The brake of our robot joint catches a steel star on the motor shaft. The star must then slip at about 1.25 N m, so that the gear is not shocked. One of these parts lies on each side of the star and has to turn with the shaft, because the springs and circlips beside it must carry no torque.

The shaft is Ø29.98 with two opposite flats, 28.8 across. The star is spring steel, with a ring of bore 30.2 and outside Ø37. Wave springs of Ø38 press the stack with 183 N. Each part may take up to 1 mm of the shaft's length and reach Ø42. It runs dry, inside a closed housing. We need 15,000 a year.

Two rubbing faces at a mean radius of 16.8 mm give 2 × 0.2 × 183 N × 16.8 mm = 1.23 N m. The friction value of 0.2 needs testing. Phosphor bronze is chosen because it runs against steel without seizing. The pressure is low, about 0.5 MPa.

A flat ring 0.8 mm thick does the job, and at 15,000 a year it is blanked in one stroke.

The outside is Ø38, so it covers the star's ring and gives the wave spring its full seat. The bore is Ø30.2 with two flats 29 across, which leaves 0.1 mm to each flat of the shaft. The washer slides freely along the shaft as the springs settle, but cannot turn on it. Each one passes on half the torque, about 81 N at the end of each flat.

CAD program (OpenSCAD, mm):

```openscad
// Large friction washer.

$fn = 96;

shaft_r = 15;
slip_r = 19;
WASHER = 0.8;
FLAT = 0.6;

bore = shaft_r + 0.1;

// turns with the shaft, so that springs and circlips carry no torque
module washer() {
    linear_extrude(WASHER) {
        difference() {
            circle(slip_r);
            circle(bore);
        }
        for (x = [-bore, bore])
            translate([x, 0]) square([2 * FLAT, bore], center = true);
    }
}

washer();
```
